- Carries two batteries, side by side, in a robot's pull-out drawer. Each is 151 long, 98 wide, 95 mm high and weighs 4.2 kg. Rubber pads 4 mm thick go at front, back and outer sides.
- Datum: back of the drawer's front panel, centreline, tray underside.
- The panel closes the tray's front and is joined to it for good.
- Guides stand 105.4 mm to each side; the tray slides between them on its underside.
- Power plug and fuse mount on a plane 162 mm behind the panel. Each has two M4 threads 36 mm apart, at heights 31 and 63 mm.
- A hold-down strap needs two M3 threads a side, 71.5 and 87.5 mm back, 81 mm up.
- A spring catch needs two M3 threads on the left, 35 and 46 mm back, 69 mm up.
- The hull's opening is 224 wide and 110 mm high.
- Rough ground, some damp; 60 a year.

The batteries and pads fix the inside: 2 × 98 + 8 = 204 mm wide and 151 + 8 = 159 mm long. With 3 mm sheet the tray is 210 mm wide, which leaves 0.4 mm to each guide, and its end wall lands on the plug's plane at 162 mm.

One laser-cut blank of 5052 folds up into floor, two sides and end wall. This alloy bends and welds well, and the front panel is welded on. The sides stop 7 mm short of the end wall's inner face, so the bends never meet in a corner.

The sides are 91 mm high, enough for the strap's threads at 81 mm. The end wall needs only 76 mm to hold plug and fuse. In 3 mm sheet an M3 thread gets six turns, so strap and catch need no nuts. The screws of plug and fuse are countersunk inside, so that nothing stands out toward the batteries.

CAD program (FreeCAD, mm):

```python
"""Drawer tray, drawn where it sits in the robot: front toward -x, left toward -y; the brief's datum is at x = -382, y = 0, z = 109."""

import FreeCAD as App
import Part
from FreeCAD import Vector
from math import sin, tan

HULL_X = 380
GASKET_GAP = 2
FRONT_T = 4
FRONT_X = -HULL_X - GASKET_GAP - FRONT_T
DRAWER_T, DRAWER_Y, DRAWER_Z, DRAWER_END = 3, 105, (109, 200), -220
BATTERY = (151, 98, 95)  # 12 V 14 Ah block
BATTERY_PAD = (40, 20, 4)
BATTERY_X = FRONT_X + FRONT_T + BATTERY_PAD[2] + BATTERY[0] / 2
CATCH_Z = 178
CATCH_X = -352
PLUG_Z = 140
PACK_FUSE_Z = 172
FOOT_PITCH = 36  # between the two screws of the plug, and of the fuse
CLEAR = {3: 3.4, 4: 4.5, 5: 5.5, 6: 6.6, 8: 9, 10: 11, 12: 12.5}
PLUS_X = Vector(1, 0, 0)
PLUS_Y = Vector(0, 1, 0)


def about(half, middle=0):
    return (middle - half, middle + half)


def outline(corners):
    """A face from corners (x, y, z) or (x, y, z, radius)."""
    points, edges, ends = [Vector(*c[:3]) for c in corners], [], []
    for k, corner in enumerate(corners):
        here = points[k]
        back = (points[k - 1] - here).normalize()
        on = (points[(k + 1) % len(points)] - here).normalize()
        radius, half = (corner[3] if len(corner) > 3 else 0), back.getAngle(on) / 2
        reach = radius / tan(half)
        middle = here + (back + on).normalize() * (radius / sin(half) - radius)
        ends.append((here + back * reach, middle, here + on * reach, radius))
    for a, b in zip(ends, ends[1:] + ends[:1]):
        if a[3]:
            edges.append(Part.Arc(a[0], a[1], a[2]).toShape())
        edges.append(Part.LineSegment(a[2], b[0]).toShape())
    return Part.Face(Part.Wire(edges))


def channel(x, span, base, tip, t, bend):
    """Section of a bent U: span is outside, base the outer face of its web, tip the end of its legs."""
    inner = base + t
    return outline([
        (x, span[0], tip),
        (x, span[0], base, bend + t),
        (x, span[1], base, bend + t),
        (x, span[1], tip),
        (x, span[1] - t, tip),
        (x, span[1] - t, inner, bend),
        (x, span[0] + t, inner, bend),
        (x, span[0] + t, tip),
    ])


def thread(x, y, z, d):
    """A tapped hole through the side wall that is centred on y."""
    return Part.makeCylinder(d / 2, DRAWER_T + 2, Vector(x, y - DRAWER_T / 2 - 1, z), PLUS_Y)


def clear(x, y, z, d, depth):
    """Clearance hole toward +x, with its countersink."""
    hole, head = CLEAR[d] / 2, 1.12 * d
    sink = head - hole
    mouth = Part.makeCone(head, hole, sink, Vector(x, y, z), PLUS_X)
    return mouth.fuse(Part.makeCylinder(hole, depth - sink + 1, Vector(x + sink, y, z), PLUS_X))


start, bend = FRONT_X + FRONT_T, 2 * DRAWER_T
inner_x, inner_z, top = DRAWER_END - DRAWER_T, DRAWER_Z[0] + DRAWER_T, PACK_FUSE_Z + 13

tray = channel(start, about(DRAWER_Y), *DRAWER_Z, DRAWER_T, DRAWER_T).extrude(Vector(DRAWER_END - bend - 4 - start, 0, 0))

side = DRAWER_Y - bend - 4
end_wall = outline([
    (start, side, DRAWER_Z[0]),
    (DRAWER_END, side, DRAWER_Z[0], bend),
    (DRAWER_END, side, top),
    (inner_x, side, top),
    (inner_x, side, inner_z, DRAWER_T),
    (start, side, inner_z),
])
tray = tray.fuse(end_wall.extrude(Vector(0, -2 * side, 0))).removeSplitter()

wall_y = DRAWER_Y - DRAWER_T / 2
strap_screws = [thread(x, y, 190, 3) for x in about(8, BATTERY_X) for y in about(wall_y)]
catch_screws = [thread(x, -wall_y, CATCH_Z, 3) for x in (CATCH_X + 5, CATCH_X + 16)]
plug_screws = [clear(inner_x, y, PLUG_Z, 4, DRAWER_T) for y in about(FOOT_PITCH / 2)]
pack_fuse_screws = [clear(inner_x, y, PACK_FUSE_Z, 4, DRAWER_T) for y in about(FOOT_PITCH / 2)]
for hole in strap_screws + catch_screws + plug_screws + pack_fuse_screws:
    tray = tray.cut(hole)

result = tray.removeSplitter()
Part.show(result)
```
